Resin beads react in a small tubular vessel that is closed alike at both ends. This part closes an end, holds the filter and connects the vessel to the instrument. Distances run outward from the vessel's end face.

- Vessel: bore 10.4 mm, plain nose 12.8 mm across and 2 mm long, then an M14 × 1 male thread until 8 mm from the end.
- Filter disc: 11.5 × 1 mm. Most of its area should drain.
- Instrument's seat: a cone whose mouth, 6.5 mm across, lies 5 mm out, narrowing to 3.9 mm at 8 mm. An O-ring 2 × 1 waits at its narrow end, round a 1.6 mm passage.
- A spring presses the vessel into its seats with 20 N; inside there is up to 1.1 bar.
- Trifluoroacetic acid, piperidine and dichloromethane pass through.
- It is unscrewed by hand.
- 300 a year.

Acid, amine and chlorinated solvent all touch this cap, so it is PTFE, turned and threaded from rod.

Outside, a cone 4 mm long runs from 7.4 to 3.9 mm and matches the seat. It centres the vessel, and its flat tip presses the O-ring until the cone seats. A 1.6 mm passage runs through it.

Inside, the filter lies in a recess 11.6 mm across and 0.9 mm deep. The vessel's end reaches over the filter's rim and bears on the solid shoulder outside it. Sealing there means liquid can't creep round through the porous disc. In a recess just as deep as the disc is thick, nothing would pinch the rim, and beads could slip past a disc that is a little thin. So the recess is 0.1 mm shallower than the disc, and the rim is squeezed by that much. Below the filter a sump 9 mm across and 0.8 mm deep lets most of its area drain, while a ring still supports the edge.

The thread is 5.5 mm deep. The outside is 17 mm, which leaves 1.5 mm of wall round the thread. Wet or gloved fingers slip on smooth PTFE, so twelve grooves are milled along the outside, from the mouth to 1 mm short of the outer face. They are 0.5 mm deep, which still leaves 1 mm of wall.

The part in FreeCAD (millimetres):

```python
"""Vessel cap. z = 0 is its outer face, at the cone's root; z rises toward the vessel, whose end face bears at z = 4."""

import math

import FreeCAD as App
import Part
from FreeCAD import Vector

CONE = (3.9, 7.4, 4)
VESSEL_THREAD = 14
VESSEL_CAP_D = 17
VESSEL_CAP_H = 11
GROOVES, GROOVE_DEPTH, GROOVE_R, GROOVE_Z = 12, 0.5, 1, 1  # the grip: number of grooves, their depth, the cutter's radius, and the level at which they end
FILTER_T = 1
FILTER_SQUEEZE = 0.1  # the recess is so much shallower than the filter, so that the vessel's end pinches the rim
SOCKET_PASSAGE = 1.6
CAP_FLOOR, CAP_THREAD, CAP_SUMP = 3.1, 5.5, (9, 2.3)  # the level on which the filter lies, the depth of the thread, and the sump under the filter: its diameter and the level of its floor
FILTER_D = 11.6  # the filter's recess; the vessel's end seals on the cap's solid shoulder round it
VESSEL_CAP = [(SOCKET_PASSAGE, -CONE[2]), (CONE[0], -CONE[2]), (CONE[1], 0), (VESSEL_CAP_D - 1, 0), (VESSEL_CAP_D, 0.5), (VESSEL_CAP_D, VESSEL_CAP_H), (VESSEL_THREAD, VESSEL_CAP_H), (VESSEL_THREAD, VESSEL_CAP_H - CAP_THREAD),
              (VESSEL_THREAD - 1, VESSEL_CAP_H - CAP_THREAD), (VESSEL_THREAD - 1, CAP_FLOOR + FILTER_T - FILTER_SQUEEZE), (FILTER_D, CAP_FLOOR + FILTER_T - FILTER_SQUEEZE), (FILTER_D, CAP_FLOOR), (CAP_SUMP[0], CAP_FLOOR), CAP_SUMP, (SOCKET_PASSAGE, CAP_SUMP[1])]

points = [Vector(d / 2, 0, z) for d, z in VESSEL_CAP]
profile = Part.Face(Part.makePolygon(points + points[:1]))
body = profile.revolve(Vector(0, 0, 0), Vector(0, 0, 1), 360)

# grooves for wet or gloved fingers, open at the mouth
groove_centre_r = VESSEL_CAP_D / 2 - GROOVE_DEPTH + GROOVE_R
grooves = []
for i in range(GROOVES):
    angle = 2 * math.pi * i / GROOVES
    centre = Vector(groove_centre_r * math.cos(angle), groove_centre_r * math.sin(angle), GROOVE_Z)
    grooves.append(Part.makeCylinder(GROOVE_R, VESSEL_CAP_H, centre))

result = body.cut(grooves)
Part.show(result)
```
